This fastener is the pivot of a swinging mower blade, 0.6 mm thick with a 6 mm hole, and holds it under a disc that turns both ways at 2,400 rpm. From the disc's face, an M4 insert has its thread from 1 to 7 mm deep, under a 4.3 mm counterbore and with an outside diameter of 5.7 mm; on the other side a plate lies 5.2 mm away, with an 11 mm hole through which the owner removes the screw. The blade pulls sideways with 15 N, wet grass and grit surround it, and three to a mower make 180,000 a year.

The screw has to be tight while the blade stays loose, so it has a shoulder. A neck 5.7 mm across and 1.2 mm long bears on the metal insert, and the 0.6 mm blade turns on it with as much room again. The blade is never clamped, so it does little to wind the screw loose when the disc reverses. But only 1 mm of the screw is free to stretch between shoulder and insert, so a little settling or shaking can slacken a plain thread and let a blade fly. A nylon locking patch on the thread, from 2 to 5 mm below the shoulder, therefore grips the insert and resists turning even if the screw has lost its tension. The last millimetre stays bare, so that the screw starts easily. The patch wears each time the screw is taken out, so each new set of blades comes with new screws.

The head is 8.4 mm wide: 1.2 mm more than the blade's hole on each side, and small enough for the 11 mm opening. It ends 3.6 mm from the disc, clear of the plate, and has a 3 mm hexagon socket. Six millimetres of M4 give 5 mm of engaged thread.

At this number it is cold headed from 23MnB4 in two blows and the thread is rolled, with no metal cut away. It is hardened to 32 HRC against wear by the blade and zinc-plated against the wet. The nylon is fused on last.

The part in OpenSCAD (millimetres):

```openscad
// Blade screw, drawn head up; in the mower its head points down. z = 0 is the shoulder, which bears on the disc's insert.

$fn = 96;

CUT_Z = 35;
BLADE_SEAT = CUT_Z + 1.2;

neck = BLADE_SEAT - CUT_Z;
head_r = 4.2;
head_top = neck + 2.4;
head_fillet = 0.6;
eps = 0.01;

module hexagon(across_flats) {
    circle(r = across_flats / sqrt(3), $fn = 6);
}

module screw() {
    difference() {
        // The thread has a nylon locking patch from z = -5 to -2; neither is drawn
        rotate_extrude()
            polygon(concat(
                [[0, -6], [2, -6], [2, 0], [2.85, 0], [2.85, neck], [head_r, neck]],
                [for (a = [0:5:90])
                    [head_r - head_fillet + head_fillet * cos(a),
                     head_top - head_fillet + head_fillet * sin(a)]],
                [[0, head_top]]
            ));

        translate([0, 0, head_top - 2])
            linear_extrude(2 + eps)
                hexagon(3);
    }
}

screw();
```
